Design the cover for the back of a robot hand's palm; 2,000 a year. Datum: wrist axis at the wrist face, x to the little finger, y out of the palm, z to the fingertips.

It meets the palm shell at y -0.5, where the half width is 22 at z 11, 30.8 at z 20.5 and 32.7 from z 36 to 67. The back may reach y -18.

Inside are a circuit board (x ±16, z 15.5 to 64, back face y -11, with a 5.4 mm hole at x -1.5, z 52) and a gear of 11 mm diameter at x -22.5, y -4.4, z 23.5 to 26.

Screws of 2.2 mm come from the palm side through the frame. Its back face is y 1.6 at (x, z) -1.5,52; 25.6,40; 25.6,56, and y -0.1 at -22.8,19. They reach y -7 and -8.5.

A light bar 13.2 x 2.1 shows at z 21.9. On the thumb side a 0.9 mm skin laps round to y -5.9, buttoned by 2 mm studs at (y, z) -2.9,20.5; -3.9,28.5; -3.9,36; -3.8,43; -3,50.5. The frame's foot, 28.8 across with ears of 3 mm radius at (x, y) ±4.7,-10.6, passes at the wrist. It must survive a 1 m drop.

The cover has to be light and take a fall, so it is moulded in PC-ABS with a 1.3 mm wall. It draws off toward the back. The sides lean about 1.5° at the seam for release, and the back bulges to y -16.2.

No screw shows, because all four enter from the palm. Each ends in a boss 4.4 mm across at its tip, with a tapered hole of 1.8 to 1.62 mm that the screw cuts into. Past the screw each hole runs on, narrowing toward 1.5 mm, until only the 1.3 mm wall is left: to y -14.4 in the middle boss. If it stopped 0.8 mm past the screw, that boss would be solid for 6.6 mm; 4.8 mm thick on a 1.3 mm wall, it would leave a sink mark on the back. The core pin for this hole is 16 mm long and under 2 mm thick, so the mould's gate lies well away from it, lest the melt bend it. Round the hole the boss is still 1.6 mm thick, where only 0.8 mm, 0.6 of the wall, would leave no mark; so the back has a fine spark-eroded grain, about Ra 1.6 µm, which hides the fainter mark and still releases at the sides' 1.5°.

On the thumb side the wall steps in by the skin's thickness, so that the skin lies flush. A ledge there, 1.2 mm thick at the seam, about 1 mm at the studs and 0.8 mm where it joins the wall, carries the five stud holes; a slide forms them, since they run across the draw.

Beside the gear the inside is hollowed to leave 0.7 mm round the teeth. This thins the wall to about 0.75 mm in a strip 3.4 mm high, a weak place in a fall. A hand with one of the first covers must be dropped on it from 1 m; if it cracks, the mould's core is ground back to leave 0.4 mm round the teeth, which makes the wall 1.05 mm there. The light bar drops into a slot 0.03 mm larger all round, with a flat seat round it on the inside for bonding. The top edge rises toward the back, and a 1 mm shelf closes the room behind the knuckles.

CAD program (CadQuery, mm):

```python
"""Back shell."""

import math
import cadquery as cq

DRAFT = math.tan(math.radians(0.6))
X = (1, 0, 0)
STUB_H = 8.5
FOOT_SCREW_D = 2
PALM_PAIR_X, BACK_PAIR_X = 4, 4.7  # the foot's screws stand this far to each side of the middle: palm side, back
PALM = [(11, 22, -16.1), (16, 26.9, -16.2), (20.5, 30.8, -16.2), (26, 32.2, -16.2), (36, 32.7, -16), (52, 32.7, -15.6), (66.6, 32.7, -15.2)]  # height, half width, back
PALM_FOOT = (STUB_H + 0.1, 19.2, -15.2)
SEAM_Y, BACK_FULLNESS = -0.5, 2.3
PALM_TOP, TOP_FACET = 69, 0.5
TOP_FALL = 0.44  # the top edge falls toward the palm
BACK_WALL, PALM_WALL, SKIN_T, SKIN_LOW = 1.3, 1.2, 0.9, 12.5
SKIN_LOBE = [(SEAM_Y, 57, 12), (-5, 52, 8), (-5.9, 21, 8), (SEAM_Y, 15.5)]
BAR_L, BAR_H, BAR_Z, BAR_SEAT = 13.2, 2.1, 21.9, -14.5
BACK_BOSSES, BACK_SCREW_L = [(-1.5, 52), (25.6, 40), (25.6, 56)], 13
CORNER_BOSS, CORNER_SCREW_L, CORNER_EAR = (-22.8, 19), 9.5, (-0.1, 1)  # the back shell's screw beside the index gear; back and front of the frame's ear
GEAR_ROOM = 0.7  # between that gear's teeth and the back shell
LOBE_STUDS = [(-2.9, 20.5), (-3.9, 28.5), (-3.9, 36), (-3.8, 43), (-3, 50.5)]
STUD_D = 2
LEDGE_ENDS = (17.5, 54.5)
FINGER_PITCH = 15
FINGERS = {name: (k - 1.5) * FINGER_PITCH for k, name in enumerate(("index", "middle", "ring", "little"))}
BEARING_FLANGE_T = 0.8
DRIVE_Y = -4.4
PLATE_Z = 27
SPUR_MODULE = 0.5
SPUR_TEETH = 20
SPUR_W = 2.4
SPUR_HUB = 0.3
SPUR_CENTRES = SPUR_MODULE * SPUR_TEETH
SPINE_BACK = 1.6
SPINE_FRONT = 6
FOOT_R = 14.4
FOOT_FLAT = 13.6
FOOT_EAR_R = 1.5 * FOOT_SCREW_D
FOOT_PLAY = 0.2
FOOT_SCREWS = [(way * x, y) for x, y in ((PALM_PAIR_X, FOOT_R - FOOT_EAR_R), (-BACK_PAIR_X, FOOT_EAR_R - FOOT_FLAT)) for way in (1, -1)]
BEARING_SUNK = 0.6
END_PLAY = 0.05
CLIP_GROOVE = {1.5: 0.5, 1.9: 0.6}
SCREW_GROOVE_TOP = PLATE_Z + BEARING_SUNK - BEARING_FLANGE_T + END_PLAY
GEAR_TOP = SCREW_GROOVE_TOP - CLIP_GROOVE[1.9]
GEAR_LOW = GEAR_TOP - SPUR_HUB - SPUR_W


def polar(r, angle, about=(0, 0)):
    return about[0] + r * math.cos(math.radians(angle)), about[1] + r * math.sin(math.radians(angle))


def outline(work, *corners):
    """A closed wire through corners (u, v); a third number rounds that corner."""
    runs = []
    for before, corner, after in zip((corners[-1], *corners), corners, (*corners[1:], corners[0])):
        p, r = cq.Vector(*corner[:2]), corner[2] if len(corner) > 2 else 0
        if not r:
            runs.append([corner[:2]])
            continue
        a, b = (cq.Vector(*before[:2]) - p).normalized(), (cq.Vector(*after[:2]) - p).normalized()
        half = math.acos(max(-1, min(1, a.dot(b)))) / 2
        arc = (p + a * (r / math.tan(half)), p + (a + b).normalized() * (r / math.sin(half) - r), p + b * (r / math.tan(half)))
        runs.append([(v.x, v.y) for v in arc])
    return strung(work, runs)


def belt(work, *wheels):
    """A closed wire like a belt laid anticlockwise round wheels (u, v, r)."""
    ways = [
        math.degrees(math.atan2(y1 - y0, x1 - x0) - math.asin((r1 - r0) / math.hypot(x1 - x0, y1 - y0))) - 90
        for (x0, y0, r0), (x1, y1, r1) in zip(wheels, wheels[1:] + wheels[:1])
    ]
    runs = []
    for (x, y, r), come, go in zip(wheels, ways[-1:] + ways, ways):
        sweep = (go - come) % 360
        runs.append([polar(r, come + sweep * k / 2, (x, y)) for k in range(3)])
    return strung(work, runs)


def strung(work, runs):
    work = work.moveTo(*runs[0][0])
    for k, run in enumerate(runs):
        if k:
            work = work.lineTo(*run[0])
        if len(run) == 3:
            work = work.threePointArc(run[1], run[2])
    return work.close()


def side(x):
    """A workplane in (y, z) at x; it extrudes toward +x."""
    return cq.Workplane("YZ", origin=(x, 0, 0))


def front(y):
    """A workplane in (x, z) at y; it extrudes toward -y."""
    return cq.Workplane("XZ", origin=(0, y, 0))


def plan(z):
    """A workplane in (x, y) at z; it extrudes toward +z."""
    return cq.Workplane("XY", origin=(0, 0, z))


def arch(half, high, n, lean=0.026, count=14):
    """Points at even steps over half a superellipse, from +half to -half, with draft at its feet."""
    turns = [k * math.pi / 400 for k in range(401)]
    rise = [abs(math.sin(t)) ** (2 / n) if 0 < k < 400 else 0 for k, t in enumerate(turns)]
    fine = [
        cq.Vector((half - lean * abs(high) * r) * math.copysign(abs(math.cos(t)) ** (2 / n), math.cos(t)), high * r)
        for t, r in zip(turns, rise)
    ]
    run = [0]
    for a, b in zip(fine, fine[1:]):
        run.append(run[-1] + (b - a).Length)
    points = [fine[0]]
    for k in range(1, count):
        s = run[-1] * k / count
        i = sum(r <= s for r in run) - 1
        points.append(fine[i] + (fine[i + 1] - fine[i]) * ((s - run[i]) / (run[i + 1] - run[i])))
    points.append(fine[-1])
    return points, [cq.Vector(-lean * abs(high), way * high).normalized() * (run[-1] / count) for way in (1, -1)]


def arch_edge(half, high, n, y, z, fall=0.0):
    points, ways = arch(half, high, n)
    return cq.Edge.makeSpline(
        [cq.Vector(p.x, y + p.y, z - fall * p.y) for p in points],
        tangents=[cq.Vector(w.x, w.y, -fall * w.y) for w in ways],
        parameters=[float(k) for k in range(len(points))],
        scale=False,
    )


def shut(edge):
    return cq.Wire.assembleEdges([edge, cq.Edge.makeLine(edge.endPoint(), edge.startPoint())])


def row_at(rows, at):
    """The row at that place, on curves that pass through the given rows and never overshoot them."""
    rates = [[(v - u) / (b[0] - a[0]) for u, v in zip(a, b)] for a, b in zip(rows, rows[1:])]
    slopes = [rates[0], *([2 * p * q / (p + q) if p * q > 0 else 0 for p, q in zip(a, b)] for a, b in zip(rates, rates[1:])), rates[-1]]
    if not rows[0][0] < at < rows[-1][0]:
        end = 0 if at <= rows[0][0] else -1
        return [v + s * (at - rows[end][0]) for v, s in zip(rows[end], slopes[end])]
    k = sum(r[0] <= at for r in rows) - 1
    h = rows[k + 1][0] - rows[k][0]
    t = (at - rows[k][0]) / h
    return [
        (1 + 2 * t) * (1 - t) ** 2 * a + t * (1 - t) ** 2 * h * p + t * t * (3 - 2 * t) * b + t * t * (t - 1) * h * q
        for a, b, p, q in zip(rows[k], rows[k + 1], slopes[k], slopes[k + 1])
    ]


def flare_at(z):
    return row_at(PALM, z + 1.5)[1] / 3 - row_at(PALM, z - 1.5)[1] / 3


def palm_edge(z, inset=0.0, row=None):
    """The back's outline at height z. From the middle up it tips over to follow the top edge."""
    _, half, back = row or row_at(PALM, z)
    flare = 0 if row else flare_at(z)
    tip = min(1, max(0, (z - 30) / (PALM[-1][0] - 30)))
    fall = TOP_FALL * tip * tip * (3 - 2 * tip) if z >= PALM[0][0] else 1.4 * DRAFT
    return arch_edge(half - inset * math.hypot(1, flare), back - SEAM_Y + inset, BACK_FULLNESS, SEAM_Y, z, fall)


def heights(low, high, count=24):
    return [low + (high - low) * k / count for k in range(count + 1)]


def palm_half(inset, low, high):
    return cq.Solid.makeLoft([shut(palm_edge(z, inset)) for z in heights(low, high)])


def top_facet():
    return cq.Solid.makeLoft([shut(palm_edge(PALM[-1][0])), shut(palm_edge(PALM_TOP, TOP_FACET, PALM[-1]))], True)


def foot_facet():
    return cq.Solid.makeLoft([shut(palm_edge(PALM_FOOT[0], 0, PALM_FOOT)), shut(palm_edge(PALM[0][0]))], True)


def shell_outside():
    return cq.Workplane(obj=palm_half(0, PALM[0][0], PALM[-1][0]).fuse(foot_facet(), top_facet()).clean())


def shell_room():
    """The hollow of the shell; it reaches past the seam."""
    wires = []
    for z in heights(PALM_FOOT[0] + 1.2, PALM_TOP + 1):
        edge = palm_edge(z, BACK_WALL)
        a, b = edge.startPoint(), edge.endPoint()
        way = edge.tangentAt(0)
        past = way * (-1 / abs(way.y))
        c, d = b + cq.Vector(-past.x, past.y, past.z), a + past
        wires.append(cq.Wire.assembleEdges([edge, cq.Edge.makeLine(b, c), cq.Edge.makeLine(c, d), cq.Edge.makeLine(d, a)]))
    return cq.Solid.makeLoft(wires)


def lobe(grow=0.0):
    """Where the skin reaches round the thumb's root into the back shell."""
    corners = [(y - grow * (y < SEAM_Y), z, *r) for y, z, *r in SKIN_LOBE]
    return outline(side(-40), (5, 62), (SEAM_Y + 0.01, 62), *corners, (5, SKIN_LOBE[-1][1] - 3)).extrude(20)


def ledge_room():
    """What lies inside the ledge; toward the back it runs out into the shell's wall."""
    sections = []
    for z in heights(LEDGE_ENDS[0] - 1.5, LEDGE_ENDS[1] + 3, 12):
        _, half, back = row_at(PALM, z)
        sections.append(shut(arch_edge(half - (SKIN_T + PALM_WALL) * math.hypot(1, flare_at(z)), back - SEAM_Y - 1, BACK_FULLNESS, SEAM_Y, z)))
    return cq.Solid.makeLoft(sections)


def ledge_holes():
    return [cq.Solid.makeCone(STUD_D / 2 + 0.2, STUD_D / 2 + 0.02, 18, cq.Vector(-44, *at), cq.Vector(*X)) for at in LOBE_STUDS]


def under_lobe():
    return palm_half(SKIN_T + 0.02, SKIN_LOW, PALM[-1][0])


def ledge():
    low, high = LEDGE_ENDS
    return (
        side(-40)
        .polyline([(SEAM_Y - 0.05, low), (SEAM_Y - 0.05, high), (-12, high + 0.3), (-12, low - 0.3)])
        .close()
        .extrude(25)
        .intersect(cq.Workplane(obj=under_lobe()))
        .cut(ledge_room())
    )


def foot_hole():
    """The frame's foot is round at the sides, and has an ear round each of its screws."""
    rim, ears = (0, 0, FOOT_R + FOOT_PLAY), [(*at, FOOT_EAR_R + FOOT_PLAY) for at in FOOT_SCREWS]
    return belt(plan(STUB_H - 1), rim, *ears[:2], rim, *ears[2:]).extrude(4.2)


def bar(y, depth, grow):
    return front(y).moveTo(0, BAR_Z).slot2D(BAR_L + 2 * grow, BAR_H + 2 * grow).extrude(depth)


def cone(at, y0, y1, d0, d1):
    """A boss or hole along -y at (x, z), d0 across at y0 and d1 at y1."""
    return cq.Solid.makeCone(d0 / 2, d1 / 2, y0 - y1, cq.Vector(at[0], y0, at[1]), cq.Vector(0, -1, 0))


def back_shell_fittings():
    """Bosses, the shelf behind the knuckles and the light bar's seat."""
    shelf = side(-26).polyline([(-8.8, 69.3), (-8.8, 70.3), (-17, 70.4), (-17, 69.2)]).close().extrude(52)
    fittings = shelf.union(bar(BAR_SEAT, 2.5, 1.4))
    bosses = [(at, SPINE_BACK, SPINE_FRONT - BACK_SCREW_L) for at in BACK_BOSSES]
    bosses.append((CORNER_BOSS, CORNER_EAR[0], CORNER_EAR[1] - CORNER_SCREW_L))
    for at, top, tip in bosses:
        fittings = (
            fittings.union(cone(at, top, -17, 4.4, 4.9))
            .cut(cone(at, top, tip - 0.8, 1.8, 1.62))
            .cut(cone(at, tip - 0.8, -17, 1.62, 1.5))  # runs on until the shell's own wall closes it, so that no solid post sinks the back
        )
    room = palm_half(BACK_WALL / 2, PALM[0][0], PALM_TOP).fuse(cq.Solid.makeBox(60, 8, 48, cq.Vector(-30, -3, 16)))
    return fittings.intersect(cq.Workplane(obj=room.clean()))


def gear_room():
    """The wall is hollowed beside the index gear."""
    x, r = FINGERS["index"], SPUR_CENTRES / 2 + SPUR_MODULE + GEAR_ROOM
    return belt(plan(GEAR_LOW - 0.5), (x, DRIVE_Y, r), (x, 0, r + 0.1)).extrude(SPUR_W + 1)


# The outside has a fine spark-eroded grain, which hides the faint marks of the bosses.
shell = shell_outside().cut(shell_room()).cut(lobe(0.05)).union(ledge())
for hole in ledge_holes():
    shell = shell.cut(hole)
shell = shell.cut(gear_room()).union(back_shell_fittings())
shell = shell.cut(bar(-12, 6, 0.03)).cut(foot_hole())

result = shell
```
